This is the optical port of a pluggable transceiver, 100,000 a year, into which a technician clicks a 12-fibre MPO plug. From its front face and the port's axis: the port is nominally 8.7 x 5.1 with a 3.1 wide key, the plug's ridges are 9.6 across and are to be caught at x 2.6, and its locking sleeve slides to x 5.4, needing a 12.6 x 7.9 mouth and leaving 10.8 across inside it. Our ferrule, 6.4 x 2.5, comes from behind and ends at x 10.9; the housing offers 14.3 x 9.7 to x 1.1, 12.7 x 9.7 to x 6.2, then 11.1 x 8.1 and, from x 13 to 14.15, a slot 13.4 wide that must hold a 50 N pull on the cable. The case reaches 70 °C, and the material must be flame-retardant.

The port needs springy catches and an accurate bore in one piece, so it is injection moulded in flame-retardant PBT with 30% glass. Slides core the port and the ferrule's window, and free the arms.

Two arms, 3.4 high and 0.85 thick at their spring section, run forward from x 10. Their catches stand 0.45 in behind the ridges. Snapping over strains the root by about 1.5 x 0.85 x 0.45 / 7.4² = 1%. The sloped catches let go once the sleeve is drawn back.

The arms' outer faces stay within 10.8, so the sleeve slides over and locks them. The thinnest section is then 3.4 x 0.6, where 25 N an arm gives 12 MPa of tension and, 0.5 off centre, up to 61 of bending.

A flange 12.6 wide and 1.0 thick sits in the housing's slot and takes the pull. A funnel leads the plug in, and a keyway admits it one way round.

The part in CadQuery (millimetres):

```python
"""Receptacle."""

import cadquery as cq

WIDTH = 18.35
PLAY = 0.1
MOUTH, PORT, KEY = (12.6, 7.9), (8.7, 5.1), (3.1, 0.7)
HOOK_X, CATCH_X, PORT_X, ROOT_X, PORT_END = 1.2, 2.6, 5.4, 10, 11.3
RIDGE_HALF = 4.8
LATCH_HALF = 1.7
SLIT = 0.7
HOOK_HALF, LATCH_T, CATCH_SLOPE = 5.4, 0.85, 0.3  # the hooks pass the bore of the plug's sleeve
FUNNEL = (1.8, 1.6)  # leads the plug into the port: length, rise
SOCKET, BEZEL_T, SKIN = (11, 8), 1, 0.8
FLANGE_X, FLANGE_T, FLANGE_WIDTH = 13, 1, 12.6
GASKET_X = FLANGE_X + FLANGE_T
MT = (6.4, 2.5)


def bar(x0, x1, size, r=0.0, z=0.0, taper=0.0):
    """A centred section, width by height, along x."""
    section = cq.Sketch().rect(*size)
    if r:
        section = section.vertices().fillet(r).reset()
    return cq.Workplane("YZ", origin=(x0, 0, z)).placeSketch(section).extrude(x1 - x0, taper=taper)


def across(points, half):
    """A side view (x, z), carried across the width."""
    return cq.Workplane("XZ").polyline(points).close().extrude(half, both=True)


bezel = (MOUTH[0] + 2 * SKIN, MOUTH[1] + 2 * SKIN)
inner, throat = PORT[0] / 2, PORT[1] / 2 - 0.5
part = (
    bar(0, BEZEL_T, bezel, 0.5)
    .union(bar(0, PORT_X + SKIN, (PORT[0], bezel[1])))
    .cut(bar(0, PORT_X, MOUTH, 0.5, taper=0.5))
    .union(bar(PORT_X, FLANGE_X, SOCKET, 0.5))
    .union(bar(FLANGE_X, GASKET_X, (FLANGE_WIDTH, SOCKET[1]), 0.5))
)

# Port with its funnel, keyway, and the ferrule's window with its lead-in
funnel = [
    (PORT_X, -throat - FUNNEL[1]),
    (PORT_X + FUNNEL[0], -throat),
    (PORT_X + FUNNEL[0], throat),
    (PORT_X, throat + FUNNEL[1]),
]
part = (
    part.cut(bar(PORT_X, PORT_END, (PORT[0], PORT[1] + PLAY), 0.5, taper=0.5))
    .cut(across(funnel, inner))
    .cut(bar(PORT_X, PORT_END, (KEY[0], 2 * KEY[1]), z=-PORT[1] / 2 - 0.05, taper=0.5))
    .cut(bar(PORT_END, GASKET_X, (MT[0] + 2 * PLAY, MT[1] + 2 * PLAY)))
)
window = cq.selectors.BoxSelector(
    (FLANGE_X, -SOCKET[0] / 2, -MT[1]), (GASKET_X + 1, SOCKET[0] / 2, MT[1])
)
part = part.faces(">X").edges(window).chamfer(0.4)

# Latch arms, whose hooks fall in behind the plug's ridges; its sleeve slides over their tips
arms = (
    cq.Workplane("XY")
    .polyline([
        (ROOT_X, inner), (ROOT_X, HOOK_HALF), (ROOT_X - 0.5, inner + LATCH_T),
        (PORT_X + 1.2, inner + LATCH_T), (PORT_X, HOOK_HALF),
        (HOOK_X + 0.4, HOOK_HALF), (HOOK_X, HOOK_HALF - 0.2), (HOOK_X, RIDGE_HALF),
        (CATCH_X - 0.4, inner), (CATCH_X, inner),
        (CATCH_X + CATCH_SLOPE, RIDGE_HALF), (PORT_X - 0.8, RIDGE_HALF), (PORT_X, inner),
    ])
    .close()
    .extrude(LATCH_HALF, both=True)
    .mirror("XZ", union=True)
)
result = part.cut(bar(PORT_X, ROOT_X, (WIDTH, 2 * (LATCH_HALF + SLIT)))).union(arms)
```
